An upright cable chain, 44 mm wide and 19 mm thick, ends in front of a slider that rises and falls 290 mm, and this bracket joins the two. The datum is a screw hole in the middle of the slider's nose, whose flat front reaches 23 mm above and below it; the chain's end plate faces forward in a plane 69.7 mm ahead of the nose, with screw holes 60 mm above the datum and 12 mm either side of the middle. Chain and cables pull with up to 10 N, about 60 mm ahead of the nose, and five cables leave the chain's lower end, 52 mm above the datum, to turn back over the slider. The machine stands indoors; the yearly need is ten.

The load is small but stands 60 mm out, so the shape matters more than the material. At ten a year it is printed in PA12.

A 7 mm flange lies on the nose and takes one screw. A lip 8 mm deep hooks over the nose's top edge, carries the weight and keeps the bracket from turning. Tipping is 10 N × 60 mm = 0.6 N m. Over the 23 mm from screw to lower edge, that pulls the screw with 26 N.

From the flange a 7 mm floor runs forward to an upright wall, 4 mm thick. Five ribs, 5 mm deep, stiffen the wall, and a cross bar between them gives the chain's two screws a flat seat.

Side cheeks stand 46 mm apart and leave the chain 1 mm each side. The back stays open, so that the cables can turn toward the slider.

CAD program (build123d, mm):

```python
"""Chain bracket. Holds the chain's moving end out in front of the slider; its lip lies on the slider's nose.
The datum, the mouth of the nose's screw hole, is at (0, -97, 245); z points up and -y forward."""

import math
from build123d import *

X = Vector(1, 0, 0)
Y = Vector(0, 1, 0)
SIDES, UP, CUT = (-1, 1), (Align.CENTER, Align.CENTER, Align.MIN), Mode.SUBTRACT
BEAM_Z = 245
NOSE_Y = -97
NOSE_Z = (222, 268)
Z_CHAIN, Z_CHAIN_LINKS, Z_CHAIN_Y, Z_CHAIN_TOP = (22, 44, 19), (0, 5, 16), -86, 679
Z_CHAIN_R = Z_CHAIN[0] / 2 / math.sin(math.pi / 2 / Z_CHAIN_LINKS[1])
Z_CHAIN_SCREWS = (12, 22)
BRACKET_Y = Z_CHAIN_Y - 2 * Z_CHAIN_R - Z_CHAIN[2] / 2
BRACKET_SCREW_Z = Z_CHAIN_TOP - Z_CHAIN_LINKS[2] * Z_CHAIN[0] - Z_CHAIN_SCREWS[1]
BRACKET_W, BRACKET_T, BRACKET_TOP, BRACKET_RIBS, RIB_H, FLANGE_T = 54, 4, 358, 5, 5, 7


def facing(at, way, x_dir=None):
    """A place whose z axis points along way."""
    return Plane(origin=at, z_dir=way, x_dir=x_dir or (Y if abs(Vector(way).X) > 0.9 else X)).location


def block(xs, ys, zs, mode=Mode.ADD):
    with Locations((min(xs), min(ys), min(zs))):
        Box(*(abs(b - a) for a, b in (xs, ys, zs)), align=Align.MIN, mode=mode)


def bosses(d, spots, way, length, mode=Mode.ADD):
    with Locations(*[facing(at, way) for at in spots]):
        Cylinder(d / 2, length, align=UP, mode=mode)


def holes(d, mouths, way, depth, lead_in=0):
    bosses(d, mouths, way, depth, CUT)
    if lead_in:
        with Locations(*[facing(at, way) for at in mouths]):
            Cone(d / 2 + lead_in, d / 2, lead_in, align=UP, mode=CUT)


half, face, shelf = BRACKET_W / 2, BRACKET_Y - BRACKET_T, NOSE_Z[1]
rib_pitch, rib_w = (BRACKET_W - 7) / (BRACKET_RIBS - 1), 7
with BuildPart() as bracket:
    with BuildSketch(Plane.YZ):
        Polygon((face, BRACKET_TOP), (face, shelf + 3), (face + 9, shelf - 4), (NOSE_Y - FLANGE_T - 8, shelf - 4), (NOSE_Y - FLANGE_T, shelf - 12), (NOSE_Y - FLANGE_T, NOSE_Z[0]),
                (NOSE_Y, NOSE_Z[0]), (NOSE_Y, shelf), (NOSE_Y + 8, shelf), (NOSE_Y + 8, shelf + 3), (BRACKET_Y, shelf + 3), (BRACKET_Y, BRACKET_TOP), align=None)
    extrude(amount=half, both=True)
    with BuildSketch(*[Plane.YZ.offset(s * (half - 2)) for s in SIDES]):
        Polygon((BRACKET_Y, BRACKET_TOP), (BRACKET_Y, shelf + 3), (NOSE_Y, shelf + 3), (BRACKET_Y + 22, shelf + 36), (BRACKET_Y + 22, BRACKET_TOP), align=None)
    extrude(amount=2, both=True)
    with BuildSketch(*[Plane.YZ.offset((k - BRACKET_RIBS // 2) * rib_pitch) for k in range(BRACKET_RIBS)]):
        Polygon((face, BRACKET_TOP), (face - RIB_H, BRACKET_TOP - 2), (face - RIB_H, shelf + 10), (face, shelf + 3), align=None)
    extrude(amount=rib_w / 2, both=True)
    block((-half, half), (face - RIB_H, face), (BRACKET_SCREW_Z - 4, BRACKET_SCREW_Z + 4))
    holes(3.4, [(s * Z_CHAIN_SCREWS[0], face - RIB_H, BRACKET_SCREW_Z) for s in SIDES], Y, BRACKET_T + RIB_H)
    holes(4.5, [(0, NOSE_Y - FLANGE_T, BEAM_Z)], Y, FLANGE_T)

result = bracket.part
```
